A rotary servo actuator, 400 a year, needs its fixed frame. It bolts to a machine wall (88 H7 bore, six M5 threads on 101 mm from 0°, two M5 jacking screws at 90° and 270°) and carries 102 N m plus 2,000 N at +35.5 mm. Stations run forward from its front joint face: there a gear brim with a 75 H6 bore, true to the shaft, lies under twelve M3×30 screws on 84 mm from 0°, 9.5 mm of each entering, and on a 77×1 O-ring; a 24×5 shaft seal ends at +13.5, inside a flexing 49 mm tube; a 35×10 bearing spans +5 to −5 behind a 2 mm wave spring; a 70×20 steel stator, reaching 100 °C, starts at −10, its end turns, 64 mm across, reaching forward to −7 and its 4 mm radius nose standing out 0.8 mm at 270°; at −40 a 72 mm spigot enters 5 mm, with eight M2.5 screws on 79 mm from 17° and a 2 mm dowel at 120°.

Gear, shaft and stator must share one axis, so the piece is turned from aluminium 7075-T6, with the gear's pilot and all bores on the motor's side cut in one chucking. The nose follows in a second.

The pilot is 74.995 mm, +0.02 / 0, a transition fit in the brim. The nose is 42 mm across, which leaves 3.5 mm to the flexing tube and 3.5 mm of wall round the bearing.

Aluminium grows more than the stator's steel. The bore is therefore 69.9 mm and shrunk on: at 100 °C, 0.1 − 70 × 11.5e-6 × 80 = 0.036 mm of grip is left. A flute takes the stator's nose. The fit swells the wall spigot, so that is turned to 87.95 mm.

The flange is 112 mm across, which leaves 2.75 mm outside each 5.5 mm bolt hole. At 14 mm it is thick enough for blind M3 threads 10.5 mm deep with drilled run-out. The O-ring's groove lies inside these screws, so they need no seals.

The model, in CadQuery:

```python
"""Housing."""

import math
import cadquery as cq

EDGE = 0.5  # outside edges and lead-ins
BREAK = 0.3  # small edges
GEAR_PLAY = 0.005
TAP_DRILL = {2.5: 2.05, 3: 2.5, 4: 3.3, 5: 4.2, 16: 14.5}
PITCH = {2.5: 0.45, 3: 0.5, 4: 0.7, 5: 0.8, 16: 1.5}
RUN_OUT = 3  # pitches of drilled hole under a blind thread
DRILL_POINT = 140
CORD = 1  # all O-rings
FACE_GROOVE_W, FACE_GROOVE_DEPTH = 1.5, 0.75
BRIM_T = 3
FLANGE_T = 14
Z_BRAKE_JOINT = -40
FLANGE_D, FLANGE_PCD = 112, 101
FLANGE_HOLES, FLANGE_HOLE_D = 6, 5.5
JACK_HOLES, JACK_THREAD, JACK_ANGLE = 2, 5, 90
MOUNT_D, MOUNT_L = 88, 5  # h7 spigot for the machine's wall
MOUNT_TURNED_D = MOUNT_D - 0.05  # it swells to h7 when the housing is shrunk on the stator
BODY_D = 85
BODY_SCREWS, BODY_PCD, BODY_THREAD, BODY_THREAD_DEPTH = 8, 79, 2.5, 8.5
BRAKE_JOINT_ANGLE = 17
SPIGOT_D = 72
SPIGOT_L = 5
DOWEL_D = 2
DOWEL_L = 6
BRAKE_DOWEL_ANGLE = 120
RING_PCD = 84
RING_SCREWS = 12
RING_THREAD_DEPTH = 10.5
BRIM_BORE = 75
BRIM_ORING = 77
STATOR_D = 70
Z_STACK = -10
STATOR_SHRINK = 0.1  # the housing is shrunk on at 130 C; 0.035 of it is left at 100 C, which holds 85 N m
STATOR_SEAT_D = STATOR_D - STATOR_SHRINK
STATOR_KEY_D, STATOR_KEY_H, STATOR_KEY_ANGLE = 8, 0.8, 270  # a round nose along the stack clocks it in a flute of the bore
FRONT_BEARING, Z_FRONT_BEARING = (17, 35, 10), -5  # 6003: bore, outside, width
WAVE_SPRING_H = 2
SHAFT_SEAL = (15, 24, 5)  # DIN 3760
NOSE_D, Z_NOSE, Z_MOTOR_WALL, SEAL_STOP_D, STATOR_STOP_D = 42, 13.5, -5, 20, 68  # 2 of air round the end turns
HOUSING_OUTSIDE = [
    (NOSE_D, Z_NOSE, EDGE), (NOSE_D, BRIM_T - EDGE, -1), (BRIM_BORE - GEAR_PLAY, BRIM_T - EDGE, EDGE), (BRIM_BORE - GEAR_PLAY, 0),
    (FLANGE_D, 0, EDGE), (FLANGE_D, -FLANGE_T, EDGE), (MOUNT_TURNED_D, -FLANGE_T), (MOUNT_TURNED_D, -FLANGE_T - MOUNT_L, EDGE),
    (BODY_D, -FLANGE_T - MOUNT_L), (BODY_D, Z_BRAKE_JOINT, EDGE)]
Z_SPRING_SEAT = Z_FRONT_BEARING + FRONT_BEARING[2] + WAVE_SPRING_H
Z_SHAFT_SEAL = Z_NOSE - SHAFT_SEAL[2]
HOUSING_INSIDE = [
    (SHAFT_SEAL[1], Z_NOSE, EDGE), (SHAFT_SEAL[1], Z_SHAFT_SEAL), (SEAL_STOP_D, Z_SHAFT_SEAL), (SEAL_STOP_D, Z_SPRING_SEAT),
    (FRONT_BEARING[1], Z_SPRING_SEAT), (FRONT_BEARING[1], Z_MOTOR_WALL, EDGE), (STATOR_STOP_D, Z_MOTOR_WALL, -1), (STATOR_STOP_D, Z_STACK),
    (STATOR_SEAT_D, Z_STACK), (STATOR_SEAT_D, Z_BRAKE_JOINT + SPIGOT_L + EDGE, EDGE), (SPIGOT_D, Z_BRAKE_JOINT + SPIGOT_L + EDGE), (SPIGOT_D, Z_BRAKE_JOINT, EDGE)]


def polar(radius, angle):
    return radius * math.cos(math.radians(angle)), radius * math.sin(math.radians(angle))


def bolt_circle(pcd, count, angle=0):
    return [polar(pcd / 2, angle + 360 * k / count) for k in range(count)]


def section(outside, inside=()):
    """Half section of a turned piece, for a revolve about Z."""
    points = [*outside, *reversed(inside)]
    profile = [(d / 2, z) for d, z, *_ in points]
    sketch = cq.Sketch().polygon([*profile, profile[0]])
    for d, z, edge in (p for p in points if len(p) == 3):
        corner = sketch.reset().vertices(cq.selectors.NearestToPointSelector((d / 2, z, 0)))
        if edge > 0:
            corner.chamfer(edge)
        else:
            corner.fillet(-edge)
    return cq.Workplane("XZ").placeSketch(sketch.reset())


def band(bore, outside, z0, z1):
    """Half section of a plain ring."""
    return section([(outside, z1), (outside, z0)], [(bore, z1), (bore, z0)])


def face_groove(oring, z0, z1):
    """Half section of the face groove for an O-ring of that bore."""
    return band(oring + CORD - FACE_GROOVE_W, oring + CORD + FACE_GROOVE_W, z0, z1)


def drilled_depth(thread, depth):
    return depth + RUN_OUT * PITCH[thread]


def point_length(d):
    return d / 2 / math.tan(math.radians(DRILL_POINT / 2))


def hole(contour):
    """A hole as a solid of revolution, its mouth at the origin."""
    return section([(0, 0), *contour]).revolve()


def tapped(thread, depth):
    """A blind tapped hole down from the origin, with the drilled run-out under it."""
    core, bottom = TAP_DRILL[thread], drilled_depth(thread, depth)
    return hole([(thread, 0), (thread, -depth), (core, -depth), (core, -bottom), (0, -bottom - point_length(core))])


def through(d, length, edge=BREAK):
    """A through hole down from the origin, with a chamfered mouth."""
    return hole([(d + 2 * edge, 0), (d, -edge), (d, -length), (0, -length)])


def dowel_hole():
    """A reamed blind hole for half a dowel, down from the origin; the dowel stands on its floor."""
    depth = DOWEL_L / 2
    return hole([(DOWEL_D, 0), (DOWEL_D, -depth), (DOWEL_D - 0.2, -depth), (DOWEL_D - 0.2, -depth - 1), (0, -depth - 1 - point_length(DOWEL_D - 0.2))])


def front(tool, z, places):
    """Holes in a face that looks toward the output."""
    return (
        cq.Workplane("XY", origin=(0, 0, z))
        .pushPoints(places)
        .eachpoint(lambda loc: tool.val().moved(loc), True)
    )


def back(tool, z, places):
    """Holes in a face that looks toward the rear."""
    return front(tool.rotate((0, 0, 0), (1, 0, 0), 180), z, places)


RING_HOLES = bolt_circle(RING_PCD, RING_SCREWS)
FLANGE_BOLTS = bolt_circle(FLANGE_PCD, FLANGE_HOLES)
JACK_BOLTS = bolt_circle(FLANGE_PCD, JACK_HOLES, JACK_ANGLE)
BRAKE_JOINT_HOLES = bolt_circle(BODY_PCD, BODY_SCREWS, BRAKE_JOINT_ANGLE)
BRAKE_DOWEL = [polar(BODY_PCD / 2, BRAKE_DOWEL_ANGLE)]
STATOR_KEY = [polar(STATOR_D / 2 + STATOR_KEY_H - STATOR_KEY_D / 2, STATOR_KEY_ANGLE)]

stator_key = (
    cq.Workplane("XY", origin=(0, 0, Z_STACK))
    .pushPoints(STATOR_KEY)
    .circle(STATOR_KEY_D / 2)
    .extrude(Z_BRAKE_JOINT - Z_STACK)
)

housing = (
    section(HOUSING_OUTSIDE, HOUSING_INSIDE)
    .revolve()
    .cut(face_groove(BRIM_ORING, -FACE_GROOVE_DEPTH, 0).revolve())
    .cut(front(through(FLANGE_HOLE_D, FLANGE_T), 0, FLANGE_BOLTS))
    .cut(front(through(JACK_THREAD, FLANGE_T), 0, JACK_BOLTS))
    .cut(stator_key)
    .cut(front(tapped(3, RING_THREAD_DEPTH), 0, RING_HOLES))
    .cut(back(tapped(BODY_THREAD, BODY_THREAD_DEPTH), Z_BRAKE_JOINT, BRAKE_JOINT_HOLES))
    .cut(back(dowel_hole(), Z_BRAKE_JOINT, BRAKE_DOWEL))
)

result = housing
```
